A mower's cutter motor sits in a cup that slides up and down to set the cutting height. This part keeps water out of the body at every height.

Heights are measured from the cup's foot, with the cup at the top of its travel:

- The cup is 69.6 mm in diameter at its foot. Below the foot a ring of 62 mm diameter projects 1.6 mm, and a steel plate of 76 mm diameter is screwed up against it.
- The body ends in a fixed spigot round the cup, 76.8 mm in diameter at its lower end and 77.2 mm at its root, from 19 to 32 mm.
- The cup goes down by 30 mm.
- The recess round it all is 109 mm in diameter.
- The cutter's weight, 12 N, is all that draws the seal out; it should use only a small part of that.
- Wet grass, grit, frost and summer heat. 20,000 a year.

The gap to bridge grows from 19 to 49 mm, and only 12 N is there to stretch the seal. A plain sleeve would be far too stiff, so the rubber must bend, not stretch. I press it in EPDM, which stands weather and frost.

Three folds, 16 mm deep with a 1 mm wall, give six legs. Each opens by only 5 mm for the full travel. I estimate about 2 N at the bottom, to be tested. The wall stays thin round every turn, because a thick crest would act as a hinge that resists. The folds reach 107 mm in diameter, inside the recess.

At the foot, a flat lip 2 mm thick lies round the cup's ring. The plate stops on that ring and squeezes the lip to 1.6 mm, a fifth. At the top, a cuff 0.6 to 0.8 mm smaller than the spigot is stretched over it, with an outside groove for a garter spring. The bellows is stripped from its core with air.

The part in CadQuery (millimetres):

```python
"""Bellows."""

import math
import cadquery as cq

FOLDS, FOLD_R, FOLD_Z, FOLD_DEEP, FOLD_PITCH, FOLD_WALL, FOLD_GAP, FOLD_ROUND = 3, 36.5, 1, 16, 5.4, 1, 1.4, 0.5  # the bellows


def outline(corners):
    """A closed wire through corners (x, y[, radius]), the first of them sharp."""
    points = [cq.Vector(c[0], c[1]) for c in corners]
    wire = cq.Workplane("XZ").moveTo(points[0].x, points[0].y)
    for i in range(1, len(corners)):
        point = points[i]
        if len(corners[i]) < 3:
            wire = wire.lineTo(point.x, point.y)
            continue
        radius = corners[i][2]
        a, b = (point - points[i - 1]).normalized(), (points[(i + 1) % len(points)] - point).normalized()
        half = math.acos(a.dot(b)) / 2
        reach = radius * math.tan(half)
        start, end = point - a * reach, point + b * reach
        middle = point + (b - a).normalized() * (radius / math.cos(half) - radius)
        wire = wire.lineTo(start.x, start.y).threePointArc((middle.x, middle.y), (end.x, end.y))
    return wire.close()


def turned(profile):
    """The profile (r, z[, radius]) revolved about the upright."""
    return outline(profile).revolve(360, (0, 0, 0), (0, 1, 0))


def bellows_profile():
    """Inside and outside. The wall stays thin round each turn of the folds, so that the cutter's weight draws them out."""
    inside, outside = [], []
    for k in range(2 * FOLDS + 1):
        r, z, crest = FOLD_R + FOLD_DEEP * (k % 2), FOLD_Z + k * FOLD_PITCH / 2, FOLD_WALL * (k % 2)
        for face, at, grow in ((inside, r, FOLD_WALL - crest), (outside, r + FOLD_WALL, crest)):
            face += [(at, z + way * (FOLD_GAP / 2 + grow), FOLD_ROUND + grow) for way in (-1, 1)]
    cuff = [(41.4, 32), (41.4, 28.5), (40.2, 27.5), (40.2, 24.5), (41.4, 23.5), (41.4, 19)]
    return [(31.5, -2), (31.5, 0), (FOLD_R, 0), *inside[1:], (38.1, 19), (38.2, 32)], [*cuff, *outside[::-1], (41.4, 0), (41.4, -2)]


inner, outer = bellows_profile()
result = turned(inner + outer)
```
